Each corner of a 9-inch quadcopter needs a part that carries its motor. Rental customers break them often, so one spare should fit all four corners, two of which mirror the others. Datum: motor axis, x outward, mm.

- Motor: 27 mm sole, four M3 screws from below at 45 degrees, on a 16 or 19 mm circle. A 5.7 mm screw head on the axis must stay reachable.
- Root: held between two plates that start at x = -156 and close on any thickness. M3 screws at (-161.6, 5.9) and (-165.2, -6.4).
- A third M3 screw at (-171.65, 11.96) stays in while the part is changed lengthwise.
- The opposite part's root lies beyond the line from (-182, 0.1) to (-172.8, -13).
- A tie to the next corner: M3 at (-33, 10.5) and (-41, 10.5).
- Load: 25 N upward at the motor; it should rise less than 4 mm.
- 1,600 a year.

Stiffness decides this part. Carbon-epoxy sheet of 55 GPa, 6 mm thick and 11 mm wide, rises 25 x 156³ / (3 x 55,000 x 198) = 2.9 mm. At 5 mm thick it would rise 5 mm. The stress at the plates' edge is at most 25 x 156 / 66 = 59 MPa, a tenth of the sheet's strength.

A flat part with plain through holes works either way up, so one routed outline serves both hands. The main fibres run along it.

The root widens round its two screws and ends in an open slot, which slides over the third screw. Its slanting end face stops 0.02 mm short of the centre plane, so opposite roots butt and line each other up.

At the motor, four radial slots cover both screw circles, and an 8 mm hole lets a key reach the shaft's screw. A pointed tip with a window reaches nearly 29 mm beyond the axis and takes knocks before the motor does. A lug on one side carries the tie's screws, outside the 11 mm that does the bending work.

The part in OpenSCAD (millimetres):

```openscad
// Arm.

$fn = 96;

MOTOR_X = 123.5;
MOTOR_Y = 149;
ARM_ANGLE = 55;
ARM_T = 6;
M3_CLEAR = 3.2;
STACK = 30.5;
CLAMP_SCREW = [26, 20];
WAIST_POST = [34, 10];
ARM_W = 11;
ARM_ROOT = -178;
ARM_TIP = [31, 0, 3];
ARM_PAD = [[22, 6.2, 20], [12, 10.6, 2], [8.3, 15.2, 2], [1.2, 10.3, 3], [-5.5, 15, 2.5], [-15, ARM_W / 2, 8]];
ARM_LUG = [[-24, ARM_W / 2, 3], [-30, 14.5, 3], [-44.5, 14.5, 3], [-48, ARM_W / 2, 2]];
ARM_SHOULDER = [[-151, ARM_W / 2, 5], [-158, 10.8, 4], [-169.5, 16.3, 3]];
ARM_HEEL = [[-161, -11.2, 4], [-155, -ARM_W / 2, 5]];
// the face on which a left and a right arm butt, along the frame
BUTT_X = [19, 35];
BUTT_R = 1.5;
BUTT_GAP = 0.04;
ARM_FINGER = -174.5;  // end of the open slot round the stack screw
GUARD_WINDOW = [[13, 4.8, 1.6], [22.5, 1.8, 1.6]];
BRACE_SCREWS = [[-33, 10.5], [-41, 10.5]];
// standard motor patterns for M3
MOTOR_CIRCLES = [16, 19];
MOTOR_RELIEF = 8;
eps = 0.01;

function reversed(list) = [for (i = [len(list) - 1 : -1 : 0]) list[i]];
function mirrored(corners) = [for (c = corners) [c[0], -c[1], c[2]]];

// The corners of an outline that is symmetric about the x axis, from those at +y, rear to front.
function both_sides(half) = concat(mirrored(half), reversed(half));

// The arc that rounds corner p, on the way from a to b.
function corner_arc(a, p, b, r) =
    let (
        u = (p - a) / norm(p - a),
        v = b - p,
        turn = atan2(u[0] * v[1] - u[1] * v[0], u * v),
        side = sign(turn),
        heading = atan2(u[1], u[0]),
        centre = p - u * r * tan(abs(turn) / 2) + side * r * [-u[1], u[0]],
        steps = max(1, ceil($fn * abs(turn) / 360))
    )
    [for (i = [0 : steps])
        let (t = heading + turn * i / steps)
        centre + side * r * [sin(t), -cos(t)]];

// A polygon whose corners are [x, y, radius].
module rounded(corners) {
    n = len(corners);
    xy = [for (c = corners) [c[0], c[1]]];
    polygon([for (i = [0 : n - 1])
        for (q = corner_arc(xy[(i + n - 1) % n], xy[i], xy[(i + 1) % n], corners[i][2])) q]);
}

// Where a point of the frame lies on the front left arm.
function to_arm(p) =
    let (d = p - [MOTOR_X, MOTOR_Y])
    [d * [cos(ARM_ANGLE), sin(ARM_ANGLE)], d * [-sin(ARM_ANGLE), cos(ARM_ANGLE)]];

slot = to_arm([STACK / 2, STACK / 2]);
r = M3_CLEAR / 2;
fork = [
    [ARM_FINGER, ARM_SHOULDER[len(ARM_SHOULDER) - 1][1], 1],
    [ARM_FINGER, slot[1] + r, 1],
    [slot[0] + r, slot[1] + r, r - 0.1],
    [slot[0] + r, slot[1] - r, r - 0.1],
    [ARM_ROOT, slot[1] - r, 1.5]
];
butt = [for (x = BUTT_X) let (p = to_arm([x, BUTT_GAP / 2])) [p[0], p[1], BUTT_R]];
far_pad = mirrored(reversed(ARM_PAD));

module motor_mount() {
    circle(d = MOTOR_RELIEF);
    for (a = [45 : 90 : 315])
        rotate(a)
            hull()
                for (d = MOTOR_CIRCLES)
                    translate([d / 2, 0])
                        circle(d = M3_CLEAR);
}

module arm() {
    difference() {
        linear_extrude(ARM_T)
            difference() {
                rounded(concat([ARM_TIP], ARM_PAD, ARM_LUG, ARM_SHOULDER, fork, butt, ARM_HEEL, far_pad));
                rounded(both_sides(GUARD_WINDOW));
                motor_mount();
            }
        for (p = concat(BRACE_SCREWS, [to_arm(CLAMP_SCREW), to_arm(WAIST_POST)]))
            translate([p[0], p[1], -eps])
                cylinder(d = M3_CLEAR, h = ARM_T + 2 * eps);
    }
}

arm();
```
